- Carries a rocking magnet unit at the side of a robot's foot, as a cantilever.
- Datum: the face of the foot's boss, z = 0, pointing out.
- Boss: a 12 mm reamed seat, 17 mm deep, then an M8 thread.
- The unit rocks ±6° on six plastic ribs with 12.3 mm holes, between z = 13.5 and 100.5.
- A cap with a 12.1 mm bore, 10.25 mm deep, and a 6.6 mm screw hole keeps the unit on. The floor of its bore stands at z = 111.
- Load: 250 N across the axle, at z = 57.
- Always wet with sea water, also in the narrow gaps under the ribs.
- The unit must come off without dismantling the foot.
- 180 a year.

Standing sea water under the ribs is what would pit stainless steel, so I choose titanium grade 2, turned from bar. It also weighs little more than half as much.

At the boss, 250 N × 57 mm = 14 N m gives 84 MPa in a 12 mm bar, against a yield of about 275 MPa.

The inner end has an M8 stud and an 11.97 mm seat, 16 mm long. The close seat takes the bending, and the thread only pulls. A 14 mm collar stops on the boss and ends 0.25 mm short of the first rib, which sets the unit's place. A 3 mm cross hole in the collar takes a pin spanner.

Outside, a plain 12 mm journal runs to z = 111 and ends in an M6 thread for the cap's screw. Undo that, free the unit's springs and leads, and cap and unit slide off. A 5 mm bore along the outer half, where bending is low, saves weight.

CAD program (FreeCAD, mm):

```python
"""Axle. Here z counts from the axis on which the foot swivels: the boss's face, z = 0 in the brief, is at z = 128."""

import math
import FreeCAD as App
import Part
from FreeCAD import Vector

PITCH = {3: 0.5, 4: 0.7, 5: 0.8, 6: 1, 8: 1.25, 10: 1}
LEAD_IN = 0.3
BOSS_END = 128
AXLE_D = 12
AXLE_SEAT, AXLE_STUD = 16, 12
PAD_R = 185
RIBS = 6
RIB_PITCH = 16.5
RIB_T = 4.5
RIB_X = [(k - (RIBS - 1) / 2) * RIB_PITCH for k in range(RIBS)]
AXLE_END = 239
SLEEVE_D = 14


def post(d, z0, z1):
    return Part.makeCylinder(d / 2, abs(z1 - z0), Vector(0, 0, min(z0, z1)))


def tapped(d, mouth, end):
    """A blind thread, with two pitches of core hole under it."""
    core_end = end + math.copysign(2 * PITCH[d], end - mouth)
    return [post(d, mouth, end), post(d - PITCH[d], end, core_end)]


def half_section(start, outside):
    """Half section of a turned piece from its steps (diameter, up to z), with a lead-in on every outer corner."""
    floors = [start, *(z for _, z in outside)]
    ring = [Vector(d / 2, 0, z) for (d, top), low in zip(outside, floors) for z in (low, top)]
    ring += [Vector(0, 0, outside[-1][1]), Vector(0, 0, start)]
    points = []
    for before, here, after in zip(ring[-1:] + ring, ring, ring[1:] + ring):
        back, on = before - here, after - here
        broken = here.x > 0 and back.cross(on).y > 0 and min(back.Length, on.Length) > 2.5 * LEAD_IN
        if broken:
            points += [here + back * (LEAD_IN / back.Length), here + on * (LEAD_IN / on.Length)]
        else:
            points.append(here)
    return Part.Face(Part.makePolygon(points + points[:1]))


rib = PAD_R + RIB_X[0] - RIB_T / 2 - 0.25
seat = BOSS_END - AXLE_SEAT

# z runs out from the swivel axis
section = half_section(seat - AXLE_STUD - 3, [(8, seat - 3), (6.2, seat), (AXLE_D - 0.03, BOSS_END), (SLEEVE_D, rib), (AXLE_D, AXLE_END)])
axle = section.revolve(Vector(0, 0, 0), Vector(0, 0, 1), 360)
for hole in tapped(6, AXLE_END, AXLE_END - 10):
    axle = axle.cut(hole)
axle = axle.cut(post(5, AXLE_END, PAD_R))  # lightening
# for a pin spanner
axle = axle.cut(Part.makeCylinder(3 / 2, 2 * SLEEVE_D, Vector(0, -SLEEVE_D, (BOSS_END + rib) / 2), Vector(0, 1, 0)))

result = axle.removeSplitter()
Part.show(result)
```
